The door of a delivery robot has no handle. When its bolts are drawn, a sprung plunger under the compartment's roof must push it ajar, so that fingers can get behind the edge.

- Datum: the flat pad on the door that the plunger touches, with the door shut.
- The plunger's housing begins 2 mm behind the pad. It is sintered nylon, runs dry, and its channel can be shaped to suit the plunger.
- The spring, 7 mm across, begins 26 mm behind the pad. It pushes with 2.7 N there and 1.6 N after 8 mm.
- The plunger follows the door for 8 mm, then stops and stays captive. It can also be pressed in by 1 mm more.
- Room for it: 12 mm high and 14 mm wide.
- The pad is 257 mm from the hinge and the door's free edge about 325 mm. The hinge's friction is 150 N mm.
- 60 a year, opened many times a day.

First, whether 8 mm is enough. The spring gives (2.7 + 1.6) / 2 x 8 = 17 N mm of work. Against 150 N mm of friction that turns the door 0.11 rad, so its edge coasts about 37 mm open. Fingers fit.

The plunger is round and stepped, turned and parted from acetal rod, which slides on nylon without oil.

Its nose is 8 mm across and 18 mm long. Of that length, 2 mm lies in front of the housing and 8 mm is stroke, which leaves 8 mm always guided. As the door swings, the pad tilts by 8 / 257 = 0.031 rad, or 1.8 degrees, and the tip bears on the edge of its flat. A 1.5 mm chamfer makes that edge blunt, so that under 2.7 N at most it doesn't dig into the pad.

The collar behind is 11 mm across and 8 mm long. Its front step, 1.5 mm all round, lands in the housing after the stroke and keeps the plunger captive. Its flat back covers the whole 7 mm spring. Nose and collar together fill the 26 mm between pad and spring.

CAD program (build123d, mm):

```python
"""Door kicker. A sprung plunger under the roof, its tip at z = 0; it opens the door by about 40 mm when the bolts are drawn."""

from build123d import *

KICKER_NOSE = (8, 18)
KICKER_COLLAR = (11, 8)
HANGING = (Align.CENTER, Align.CENTER, Align.MAX)

with BuildPart() as plunger:
    Cylinder(KICKER_NOSE[0] / 2, KICKER_NOSE[1], align=HANGING)
    chamfer(plunger.edges().sort_by(Axis.Z)[-1], 1.5)
    with Locations((0, 0, -KICKER_NOSE[1])):
        Cylinder(KICKER_COLLAR[0] / 2, KICKER_COLLAR[1], align=HANGING)

result = plunger.part
```
